Each cab step on our loader is a folded tread that needs holding at both ends. Forty of these end supports go out a year.

Put the datum where the tank's flat outer wall meets the mid-plane of the tread. The tread is 4 mm thick and reaches 134 mm out from the wall. Its inner flange rises 60 mm along the wall and its outer lip rises 30 mm. The support covers that open end and passes the load into the tank.

A climber puts 1,500 N on the step, and in the worst case, with the boot at one end, nearly all of it reaches one support at the outer lip. Boots and trouser legs brush past, so there must be no sharp outer corners.

The whole 1,500 N at the lip makes a small cantilever: 1,500 N × 134 mm = 201 N m at the tank. An upright plate takes that on edge, so 4 mm S235 is enough, laser-cut, welded and painted.

At the wall the plate runs from 35 mm below the tread to 66 mm above it. That 101 mm root gives 201,000/(4 × 101²/6) = 30 MPa and a long weld on the tank.

Toward the outside it tapers with the moment, ending between 8 mm below and 32 mm above the tread. It reaches 138 mm out, 4 mm past the lip, and stands slightly proud of the tread's whole profile. That leaves a ledge for a fillet weld everywhere but at the wall.

The two outer corners are rounded to 6 mm for the climber's legs. Being flat, the plate fits either end.

CAD program (build123d, mm):

```python
"""Step cheek."""

import math
from build123d import *

STEP_T = 4
STEP_CHEEK = [(0, -35), (138, -8, 6), (138, 32, 6), (0, 66)]


def bent(points, radii, closed=False):
    """Lines through the points, each corner rounded by its radius."""
    points, corners = [Vector(*p) for p in points], []
    for k, (p, r) in enumerate(zip(points, radii)):
        if not r or not closed and k in (0, len(points) - 1):
            corners.append((p, None, p))
            continue
        a, b = (points[k - 1] - p).normalized(), (points[(k + 1) % len(points)] - p).normalized()
        half = math.acos(a.dot(b)) / 2
        corners.append((p + a * (r / math.tan(half)), p + (a + b).normalized() * (r / math.sin(half) - r), p + b * (r / math.tan(half))))
    edges = []
    for k, (first, middle, last) in enumerate(corners):
        if middle is not None:
            edges.append(Edge.make_three_point_arc(first, middle, last))
        ahead = corners[(k + 1) % len(corners)][0]
        if (closed or k < len(corners) - 1) and (ahead - last).length > 1e-6:
            edges.append(Edge.make_line(last, ahead))
    return Wire(edges)


def upward(wire):
    face = Face(wire)
    return face if face.normal_at().Z > 0 else -face


def rounded(corners):
    """A flat outline through corners (x, y) or (x, y, radius)."""
    return upward(bent([c[:2] for c in corners], [c[2] if len(c) > 2 else 0 for c in corners], closed=True))


def plate(outline, thickness, *holes):
    """A cut plate lying on z = 0; each row of holes is a diameter and its places."""
    with BuildPart() as part:
        with BuildSketch():
            add(outline)
            for d, spots in holes:
                with Locations(*spots):
                    Circle(d / 2, mode=Mode.SUBTRACT)
        extrude(amount=thickness)
    return part.part


result = plate(rounded(STEP_CHEEK), STEP_T)
```
